A mains breaker made for rail mounting has to sit behind a sheet-steel service panel, with only its nose showing.

Requirements, from the breaker's centre and the panel's inner face:
- The breaker's body is 54 wide, 82 high and 50 deep, and its shoulder bears on the panel.
- Its wires enter at the top and bottom ends, which must stay free for a screwdriver.
- The panel has two 4.5 mm holes, 84 apart, level with the breaker's middle. M4 screws come in from outside, and nobody can hold a nut behind.
- Nothing may reach further than 53 mm sideways.
- Somebody pushing the lever presses with about 50 N toward the inside.
- Dry cabinet, 200 a year.

The breaker only needs holding against the panel, so a hat-shaped strap over its back does the job. I cut it by laser from 2 mm galvanised sheet and fold it four times. No tool is needed, and the zinc saves painting.

The crown's inside lies 49.5 mm above the feet's undersides, 0.5 mm less than the breaker's depth. The full 50 mm would leave nothing for the folds, which come out some 0.3 mm either way: a strap on the deep side would seat its feet on the panel with the breaker still loose by as much. As it is, the feet stand 0.2 to 0.8 mm off the panel until the screws draw them down and press the breaker against it. Between the legs there are 58 mm, 2 mm of play on each side. The strap is 35 mm high, which leaves 23.5 mm of the breaker free above and below for the wires.

Pushing the lever bends the crown: 50 N × 60 mm / 4 over a section of 23 mm³ is 32 MPa, harmless for this steel. The screws bend the strap more, most of all one that is folded shallow. Its soft sheet may yield a little at the folds then, but it goes on pressing. The feet end 50 mm from the middle, inside the room. Each has a 5.4 mm hole for a clinch nut, so the screws can be driven from outside.

The part in CadQuery (millimetres):

```python
"""Breaker strap. Clamps the breaker against the service panel, which lies at z = 0."""

import cadquery as cq

BREAKER_W, BREAKER_DEEP, BREAKER_SCREWS = 54, 50, 84  # three 18 mm modules
STRAP_T, STRAP_H, STRAP_W = 2, 35, 100
STRAP_GRIP = 0.5  # grip: the feet stand so far off the panel until the screws draw them down
BEND_R = STRAP_T  # the inner radius of the bends

CLINCH_HOLE = 5.4
STRAP_X = BREAKER_W / 2 + 2 + STRAP_T / 2

top = BREAKER_DEEP - STRAP_GRIP + STRAP_T  # drawn as folded, before the screws bend it
inside, outside = STRAP_X - STRAP_T / 2, STRAP_X + STRAP_T / 2


def at_bend(edge):
    """Leaves out the edges at the free ends of the feet."""
    return abs(edge.Center().x) < STRAP_W / 2 - 1


strap = (
    cq.Workplane("XZ")
    .polyline([
        (-STRAP_W / 2, 0),
        (-inside, 0),
        (-inside, top - STRAP_T),
        (inside, top - STRAP_T),
        (inside, 0),
        (STRAP_W / 2, 0),
        (STRAP_W / 2, STRAP_T),
        (outside, STRAP_T),
        (outside, top),
        (-outside, top),
        (-outside, STRAP_T),
        (-STRAP_W / 2, STRAP_T),
    ])
    .close()
    .extrude(STRAP_H / 2, both=True)
)
strap = strap.edges("|Y and (not (<Z or >Z))").filter(at_bend).fillet(BEND_R)
strap = strap.edges("|Y and (<Z or >Z)").filter(at_bend).fillet(BEND_R + STRAP_T)

clinch_holes = (
    cq.Workplane("XY")
    .pushPoints([(side * BREAKER_SCREWS / 2, 0) for side in (-1, 1)])
    .circle(CLINCH_HOLE / 2)
    .extrude(STRAP_T)
)

result = strap.cut(clinch_holes)
```
